Under a drone's motor hangs a spray boom that swings 90°, from flat under the arm to straight down. We need the bracket that holds its pivot and stops it at both ends. Datum: the pivot's axis, x outward along the arm, z up.

- The motor housing's underside is at z = 18, with M3 threads at x = 2 and 22, y = ±19.
- A 17 mm bush projects 11.4 mm down from it at x = 13; hose and wires pass through.
- The boom's knuckle is 20 mm wide, with a 0.8 mm washer on each side. Stowed, its flat top is at z = 5. Lowered, another flat faces up at z = -5 and reaches x = 31.
- An M4 bolt is the pivot. At +y it runs in a 6 mm sleeve, 3.8 mm long, which must slide so that the nut presses on the washers alone.

The boom's weight makes 0.5 N m at the pivot. Wet, corrosive mist; 600 a year.

At 600 a year I mill this from 6061-T6 bar and anodise it, with no tool to pay for.

The slot between the cheeks is 21.9 mm wide. The 20 mm knuckle and its two washers make 21.6 mm, but a slot of that width leaves no play, and an M4 washer may be 0.9 mm thick: two such washers and the knuckle make 21.8 mm and wouldn't go in. The slot's ceiling at z = 5 meets the knuckle's flat top and stops the stowed boom. At x = 22 the slot ends in a bridge 9 mm thick, and the lowered boom's flat comes up against its underside at z = -5. Both stops are thus part of the one piece.

The cheeks are 3.05 mm thick. One has a 4.1 mm hole for the bolt, the other 6.1 mm for the sleeve. Pushed in against 0.8 mm washers, the sleeve still stands 0.45 mm proud, so the nut never clamps the cheek and its tightness alone sets the friction.

A flange 46 mm wide and 3 mm thick carries the four screws outside the 28 mm body, where a key reaches them. The hose's hole is 17.5 mm, to pass the bush with some play.

The model, in OpenSCAD:

```openscad
// Boom fork.

$fn = 96;

MOTOR_R = 650;
ARM_Z = 428;
CLEARANCE_3 = 3.3;
BOLT_HOLE = 4.1;
TRAY_H = 15;
FIN_H = 3;
FORK_SCREWS = [for (x = [-14, 6], y = [-19, 19]) [x, y]];
GUIDE_OD = 17;  // housing bore
HOSE_HOLE_X = -3;
HOSE_HOLE = GUIDE_OD;
BUSH_PLAY = 0.5;
BOOM_R = 634;
BOOM_Z = 392;
FORK_TOP = ARM_Z - TRAY_H - FIN_H - BOOM_Z;
FORK_X = [-9, 31];
FORK_W = 28;
FORK_GAP = 21.9;  // the gap takes the knuckle and two 0.9 mm washers
FORK_R = 5;
FORK_ROUND = 8;
FORK_BRIDGE = 22;
SLEEVE_D = 6;
FORK_FLANGE_W = 46;
FORK_FLANGE_T = 3;
FORK_HOLES = [for (p = FORK_SCREWS) [p[0] + MOTOR_R - BOOM_R, p[1]]];
FORK_HOSE_X = HOSE_HOLE_X + MOTOR_R - BOOM_R;
UP = [0, 0, 0];
FORE = [90, 0, 0];
AFT = [-90, 0, 0];
eps = 0.01;

module rounded_rectangle(w, h, r) {
    offset(r) square([w - 2 * r, h - 2 * r], center = true);
}

module drill(places, along, d, depth) {
    for (at = places)
        translate(at) rotate(along) cylinder(d = d, h = depth + eps);
}

x0 = FORK_X[0];
x1 = FORK_X[1];

module flange() {
    translate([(x0 + x1) / 2, 0, FORK_TOP - FORK_FLANGE_T])
        linear_extrude(FORK_FLANGE_T)
            rounded_rectangle(x1 - x0, FORK_FLANGE_W, 4);
}

module body() {
    rotate([90, 0, 0])
        linear_extrude(FORK_W, center = true)
            hull() {
                translate([x0 + FORK_ROUND, FORK_ROUND - FORK_R]) circle(FORK_ROUND);
                polygon([[x0, FORK_TOP], [x1, -FORK_R], [x1, FORK_TOP]]);
            }
}

// its ceiling stops the stowed boom, the bridge the lowered one
module gap() {
    translate([FORK_BRIDGE - FORK_W, 0, -FORK_R - eps])
        linear_extrude(2 * FORK_R + eps)
            rounded_rectangle(2 * FORK_W, FORK_GAP, 5.5);
}

difference() {
    union() {
        flange();
        body();
    }
    gap();
    drill([[FORK_HOSE_X, 0, 0]], UP, HOSE_HOLE + BUSH_PLAY, FORK_TOP);
    drill([for (p = FORK_HOLES) [p[0], p[1], 0]], UP, CLEARANCE_3, FORK_TOP);
    drill([[0, 0, 0]], FORE, BOLT_HOLE, FORK_W);
    drill([[0, 0, 0]], AFT, SLEEVE_D + 0.1, FORK_W);
}
```
